- Clamps the outer ring of a motor's front bearing into its flange, from behind.
- Datum: the bearing's rear face, on the shaft axis.
- Bearing 6206: outside 62; the outer ring's flat face starts at diameter 52, and inside that is the shield.
- The ring stands 0.25 proud of the flange's boss.
- Flange: four M3 threads on a 71 circle, every 90°, 8 deep.
- It is fitted from the rear, over a finished rotor 47.2 across.
- The winding starts 4.4 behind the datum. The frame's bore is 91.
- Load: 196 N along the shaft, pushing the bearing rearwards onto this part.
- About 115 °C, dry.
- One a motor, 12,000 a year.

The bore is bounded from two sides: it must pass the 47.2 rotor and stay off the shield at 52, yet still bear on the outer ring. At 54 it does all three and leaves a land about 4 mm wide.

The winding is only 4.4 mm away. A 3 mm plate with 2.4 mm pan heads would stand 5.4 high and hit it. So the screws are countersunk flush, and 1.4 mm stays free. Three millimetres also holds the full countersink, which is 1.65 deep.

The outside is 82, which leaves metal round the countersinks and clears the frame. Since the ring stands proud of its boss, the screws clamp the ring and not the flange. The 196 N is 49 N a screw, little for an M3.

It is a flat ring, so it is pierced and blanked from S235, countersunk in a jig and zinc plated.

CAD program (OpenSCAD, mm):

```openscad
// Bearing retainer. It clamps the front bearing's outer ring against its shoulder; the screws' heads lie flush, clear of the winding.

$fn = 192;

CLEAR = 3.4;  // M3
RETAINER_D = 82;
RETAINER_BORE = 54;
RETAINER_T = 3;
RETAINER_PCD = 71;
SUNK_HEAD_D = 6.7;
RETAINER_SCREWS = 4;

eps = 0.01;


// A hole down from z = 0, with a chamfered mouth.
module bore(d, depth, mouth) {
    rotate_extrude()
        polygon([
            [0, eps],
            [d / 2 + mouth, eps],
            [d / 2 + mouth, 0],
            [d / 2, -mouth],
            [d / 2, -depth - eps],
            [0, -depth - eps]
        ]);
}

module make_tube(bore, outside, length) {
    linear_extrude(length)
        difference() {
            circle(d = outside);
            circle(d = bore);
        }
}

module retainer() {
    difference() {
        make_tube(RETAINER_BORE, RETAINER_D, RETAINER_T);
        for (k = [0 : RETAINER_SCREWS - 1])
            rotate(k * 360 / RETAINER_SCREWS)
                translate([RETAINER_PCD / 2, 0, RETAINER_T])
                    bore(CLEAR, RETAINER_T, mouth = (SUNK_HEAD_D - CLEAR) / 2);
    }
}

retainer();
```
